A clinic cart needs protection low on its near front quarter, where it meets door frames and skirting. It is cemented to a white plastic band that covers the cabinet.

Datum: cart centre, x to the rear, z from the floor. At z 122, the cabinet's lower edge, the band's outer face is at x −279 on the mid-plane and 231 mm out to the side; at z 156 it is at −278 and 229. In plan it is a rounded curve between these (superellipse, power 2.6) that leans in 3° from the mid-plane. The band ends at x 20, and a wheel arch begins at x 33. A matching piece meets yours at the mid-plane. Expect knocks at walking pace and wiping with disinfectant. We need 300 a year.

The piece is a strip bent round a double curve, and it should look like part of the band. I form it from ABS V0 sheet and trim it. At 300 a year a forming mould is affordable, and the 3° lean from the mid-plane lets the strip come off it sideways.

The wall is 3.5 mm. Over a 0.2 mm cement gap it stands 3.7 mm proud of the band, so it takes low knocks before the band does. It is still thin enough to be drawn down on the band while the cement sets.

It is 34 mm high, from the cabinet's lower edge at 122 mm up to 156 mm. It runs from the mid-plane, where 0.25 mm is left for half the seam, back to x 8. That is 12 mm short of the band's end, so its whole length is backed, and it stays 25 mm from the wheel arch.

The model, in CadQuery:

```python
"""Near bumper."""

import math
import cadquery as cq

FAR = 600  # longer than any piece is wide
SEAM = 0.5  # between neighbouring covers


def sin(a):
    return math.sin(math.radians(a))


def cos(a):
    return math.cos(math.radians(a))


def tan(a):
    return math.tan(math.radians(a))


def between(rows, at):
    """The row at a height between the given ones, on curves that never overshoot them."""
    rates = [[(v - u) / (b[0] - a[0]) for u, v in zip(a, b)] for a, b in zip(rows, rows[1:])]
    slopes = [rates[0], *([2 * p * q / (p + q) if p * q > 0 else 0 for p, q in zip(a, b)] for a, b in zip(rates, rates[1:])), rates[-1]]
    k = min(max(sum(r[0] <= at for r in rows) - 1, 0), len(rows) - 2)
    h = rows[k + 1][0] - rows[k][0]
    t = (at - rows[k][0]) / h
    return [(1 + 2 * t) * (1 - t) ** 2 * a + t * (1 - t) ** 2 * h * p + t * t * (3 - 2 * t) * b + t * t * (t - 1) * h * q
            for a, b, p, q in zip(rows[k], rows[k + 1], slopes[k], slopes[k + 1])][1:]


def loop(points):
    """A closed smooth curve through points."""
    edge = cq.Edge.makeSpline([cq.Vector(*p) for p in points], periodic=True, parameters=list(range(len(points) + 1)))
    return cq.Wire.assembleEdges([edge])


HEM_Z = 122  # lower edge of the covers
SKIN_ROWS = [  # height, front, rear, half width
    (80, 277, 224, 230), (200, 274, 220, 224), (250, 270, 218, 221), (290, 256, 216, 218), (325, 231, 214, 215),
    (370, 207, 213, 212), (430, 200, 211, 207), (520, 199, 208, 199), (630, 199, 204, 190), (675, 203, 202, 186),
    (710, 224, 201, 183), (740, 262, 200, 180), (770, 288, 199, 178), (810, 295, 198, 175), (900, 297, 195, 168)]
SKIN_FULL = (2.6, 2.8)  # how square the section is at front and rear; 2 would be an ellipse
SKIN_DRAFT, SKIN_CREST = 3, 4  # the halves lean in from a rounded crest at their seam
SKIN_POINTS, SKIN_STEP = 48, 20
BOND, BAND_WALL, BUMPER_WALL = 0.2, 2.8, 3.5  # band and bumper are thin enough to be drawn down on what they are cemented to
BAND_OUT = BOND + BAND_WALL
BUMPER_END, BUMPER_TOP = 8, 156


def skin_at(z, turn):
    """A point of the cabinet's outer skin; turn counts from the rear, toward the far side."""
    front, rear, half = between(SKIN_ROWS, z)
    a, n = (rear, SKIN_FULL[1]) if cos(turn) > 0 else (front, SKIN_FULL[0])
    r = (abs(cos(turn)) ** n + abs(sin(turn)) ** n) ** (-1 / n)
    y = half * r * sin(turn)
    return cq.Vector((a - tan(SKIN_DRAFT) * (math.hypot(y, SKIN_CREST) - SKIN_CREST)) * r * cos(turn), y, z)


def skin_normal(z, turn):
    return (skin_at(z, turn + 0.5) - skin_at(z, turn - 0.5)).cross(skin_at(z + 4, turn) - skin_at(z - 4, turn)).normalized()


TURNS = [90 + 360 * k / SKIN_POINTS for k in range(SKIN_POINTS)]


def skin(out=0.0):
    """The cabinet as one solid, grown by out."""
    bottom, top = SKIN_ROWS[0][0], SKIN_ROWS[-1][0]
    sections = []
    for z in range(bottom, top + 1, SKIN_STEP):
        points = [skin_at(z, t) + skin_normal(z, t) * out for t in TURNS]
        sections.append(loop([(p.x, p.y, z if z in (bottom, top) else p.z) for p in points]))
    return cq.Solid.makeLoft(sections)


def make_near_bumper():
    inside, outside = skin(BAND_OUT + BOND), skin(BAND_OUT + BOND + BUMPER_WALL)
    return (
        cq.Workplane("XY")
        .box(FAR / 2, FAR / 2, BUMPER_TOP - HEM_Z, centered=False)
        .translate((BUMPER_END - FAR / 2, -SEAM / 2 - FAR / 2, HEM_Z))
        .intersect(cq.Workplane(obj=outside))
        .cut(cq.Workplane(obj=inside))
    )


result = make_near_bumper()
```
